A meter's terminal ends in a flat brass face, 8 mm across, tapped M4 in the middle. Design the piece that presses a bare copper wire onto it. The wire may be up to 4 mm², which is 2.26 mm across when solid, lies to one side of the screw, and is pulled with 50 N.

Heights from the end face: an 11 AF nut lies 3 mm below it, and a cover closes the space 8.8 mm above it. An M4 × 8 pan head screw with a spring washer, 9 mm across and 0.5 mm thick, does the pressing. The second terminal is 18 mm away and live, so keep at least 5 mm between the two pieces. Indoor air, up to 55 °C. Each meter takes two: 100,000 a year.

Under a plain washer the wire would creep outward as the screw tightens. I therefore make a saddle: a 9 mm long plate with a leg bent down on each side.

The legs' inner faces are 9 mm apart. From the M4 screw to a leg there is 4.5 - 2 = 2.5 mm, so a 2.26 mm wire just lies between them. The legs are 2.7 mm long. On the thickest solid wire they still reach 0.44 mm past the terminal's face while the saddle is level, and about down to it when the saddle tilts over a single wire, so the wire cannot slip out under them; with no wire they stop 0.3 mm above the nut.

Steel DC01, 0.76 mm thick and zinc plated, bends easily and is cheap in a progressive die at 100,000 a year. Outside, the saddle is 10.5 mm wide, which leaves 7.5 mm to its neighbour while the wires hold both in line; turned corner to corner, they would come within 4.2 mm. The screw passes a 4.3 mm hole.

The part in CadQuery (millimetres):

```python
"""Wire clamp."""

import cadquery as cq

PLATE = 0.76
SADDLE_W = 9
SADDLE_LEG = 2.7

# The strip is bent with an inside radius of one thickness.
inside = (
    cq.Workplane("XY", origin=(0, 0, -SADDLE_LEG))
    .box(SADDLE_W, SADDLE_W, SADDLE_LEG, centered=(True, True, False))
    .edges("|Y and >Z")
    .fillet(PLATE)
)
saddle = (
    cq.Workplane("XY", origin=(0, 0, -SADDLE_LEG))
    .box(SADDLE_W + 2 * PLATE, SADDLE_W, SADDLE_LEG + PLATE, centered=(True, True, False))
    .edges("|Y and >Z")
    .fillet(2 * PLATE)
    .cut(inside)
    .faces(">Z")
    .workplane(origin=(0, 0, 0))
    .hole(2 * 2.15)
)

result = saddle
```
